A circuit breaker of up to 65 kg stands on two switchboard rails. This part carries its right side. Measure from the front foot bolt at the rail's face: back, up, and inboard.

1. Foot bolts: two M8, 150 mm apart, front to back.
2. The casing's side wall is 24 mm inboard. Two pads end 21 mm inboard, each with an M8 thread: 161 back, 243 up; and 56 back, 49 up.
3. Standing 14.5 mm out from the wall are a lug, 151 to 191 back and 132 to 147 up, and a 30 × 15 mm block centred 61 back, 136 up. An ear stands 4.8 mm out, 33 to 95 back and 152 to 202 up; a rib on it, 33 to 59 back and 152 to 182 up, stands 7.2 mm out from the wall.
4. An M12 earth bolt sits 117 back, 45 up. Its head and cable lug take 8.5 mm on the inboard side, where the wall has a recess 3 mm deep.
5. The casing overhangs from 252 up. Outboard there is 57 mm.
6. The handle may be pulled forward with 250 N, up to 256 mm up.
7. 3,000 a year.

Half the weight is 65 × 9.81/2 = 319 N. If this side took the whole handle pull, a foot bolt would see 250 × 256/150 = 427 N more. A bent plate of 3 mm steel does the job, cut and folded, then powder coated with the paint masked under the earth lug and, at the upper pad's bolt, under the lug of the hood's earth lead.

- **Foot:** it folds outwards, because the casing blocks access to bolts on the inside.
- **Web:** it stands 7.5 mm off the wall. With the 3 mm recess that gives 10.5 mm for the earth bolt's head and lug, which need 8.5. It can't stand closer: it clears the ear's rib by 0.3 mm. Paint leaves that as it is, since the coat on the pads sets the web out by as much as its own coat takes up.
- **Pads:** they lie 4.5 mm further in than the web. The top is joggled inwards to reach one, and a round emboss with a 22 mm flat reaches the other, so neither needs a spacer.
- **Openings:** a slot 15.6 mm high takes the 15 mm lug with 0.3 mm above and below. A 31 × 18 mm window clears the block.
- **Top edge:** 251 mm up, 1 mm under the overhang.

CAD program (OpenSCAD, mm):

```openscad
// Right bracket. x runs outboard from the breaker's middle, y back and z up from the rail's face;
// the front foot bolt is at x = 217.5, y = 11.

$fn = 96;

eps = 0.01;
CASE_HALF = 193.5;
PAD_X = 196.5;
LUG_Y = [162, 202];
LUG_Z = [132, 147];
LUG_X = 208;
BLOCK_AT = [72, 136];
BLOCK_SIZE = [30, 15];
FOOT_HALF = 228.5;
BRACKET_X = 204;
BRACKET_T = 3;
BRACKET_Y = [-5, 204];
FOOT_X = 217.5;
FOOT_Y = [11, 161];
TAB_BOLT = [172, 243];
DIMPLE_BOLT = [67, 49];
EARTH_AT = [128, 45];
DIMPLE_D = 22;
DIMPLE_SINK = BRACKET_X - BRACKET_T - PAD_X;
BOLT_HOLE = 9;

web = BRACKET_X - BRACKET_T / 2;
tab = PAD_X + BRACKET_T / 2;
front = BRACKET_Y[0];
rear = BRACKET_Y[1];

function unit(v) = v / norm(v);
function uv(p) = [p[0], p[1]];

// The arc of radius r that rounds corner p between its neighbours a and b
function arc(a, p, b, r) =
    let (
        u = unit(a - p),
        v = unit(b - p),
        half = acos(u * v) / 2,
        centre = p + unit(u + v) * r / sin(half),
        start = p + u * r / tan(half) - centre,
        angle = atan2(start[1], start[0]),
        sweep = sign(cross(v, u)) * (180 - 2 * half),
        steps = max(2, ceil($fn * abs(sweep) / 360))
    )
    [for (i = [0 : steps])
        let (t = angle + sweep * i / steps)
        centre + r * [cos(t), sin(t)]];

// A polygon; a corner's third number is its radius.
module outline(corners) {
    n = len(corners);
    polygon([for (i = [0 : n - 1])
        let (c = corners[i])
        each len(c) == 3
            ? arc(uv(corners[(i + n - 1) % n]), uv(c), uv(corners[(i + 1) % n]), c[2])
            : [c]]);
}

// The section of sheet bent along this middle line, with this inside radius.
module bent(thickness, radius, path) {
    n = len(path);
    ways = [for (i = [0 : n - 2]) unit(path[i + 1] - path[i])];

    function corner(i, s) =
        let (
            a = ways[max(i - 1, 0)],
            b = ways[min(i, n - 2)],
            m = a + b,
            p = path[i] + s * thickness * [-m[1], m[0]] / (m * m)
        )
        i == 0 || i == n - 1
            ? p
            : [p[0], p[1], radius + (s * cross(a, b) < 0 ? thickness : 0)];

    outline(concat(
        [for (i = [0 : n - 1]) corner(i, -1)],
        [for (i = [n - 1 : -1 : 0]) corner(i, 1)]
    ));
}

// Extrudes a profile drawn in y, z along x.
module pad_x(start, end) {
    translate([start, 0, 0])
        rotate([90, 0, 90])
            linear_extrude(height = end - start)
                children();
}

// The 45 degree cone of the emboss, sunk towards -x from this face
module dimple(x) {
    translate([x + eps, DIMPLE_BOLT[0], DIMPLE_BOLT[1]])
        rotate([0, -90, 0])
            cylinder(h = DIMPLE_SINK + eps,
                     d1 = DIMPLE_D + 2 * (DIMPLE_SINK + eps),
                     d2 = DIMPLE_D);
}

module sheet() {
    intersection() {
        translate([0, rear, 0])
            rotate([90, 0, 0])
                linear_extrude(height = rear - front)
                    bent(BRACKET_T, BRACKET_T, [
                        [FOOT_HALF, BRACKET_T / 2], [web, BRACKET_T / 2],
                        [web, 213], [tab, 229], [tab, 251]
                    ]);

        pad_x(CASE_HALF, FOOT_HALF + 1)
            outline([
                [front, -1], [rear, -1], [rear, 251, 6], [158, 251, 8],
                [158, 211, 3], [106, 209, 3], [38, 139, 3], [front, 139, 3]
            ]);

        // Rounded corners of the foot
        translate([0, 0, -1])
            linear_extrude(height = 253)
                outline([
                    [CASE_HALF, front], [FOOT_HALF, front, 1.5],
                    [FOOT_HALF, rear, 1.5], [CASE_HALF, rear]
                ]);
    }
}

module bracket() {
    difference() {
        union() {
            sheet();
            // The lower bolt sits in an emboss
            dimple(PAD_X + DIMPLE_SINK);
        }

        pad_x(PAD_X, LUG_X) {
            translate([LUG_Y[0] - 0.5, LUG_Z[0] - 0.3])
                square([rear + 1 - LUG_Y[0] + 0.5, LUG_Z[1] - LUG_Z[0] + 0.6]);
            translate(BLOCK_AT)
                square([BLOCK_SIZE[0] + 1, BLOCK_SIZE[1] + 3], center = true);
        }

        dimple(BRACKET_X);

        pad_x(CASE_HALF, LUG_X) {
            for (p = [TAB_BOLT, DIMPLE_BOLT])
                translate(p) circle(d = BOLT_HOLE);
            translate(EARTH_AT) circle(d = 12.5);
        }

        for (y = FOOT_Y)
            translate([FOOT_X, y, -eps])
                cylinder(h = BRACKET_T + 2 * eps, d = BOLT_HOLE);
        translate([FOOT_X, rear - 8, -eps])
            cylinder(h = BRACKET_T + 2 * eps, d = 6);
    }
}

bracket();
```
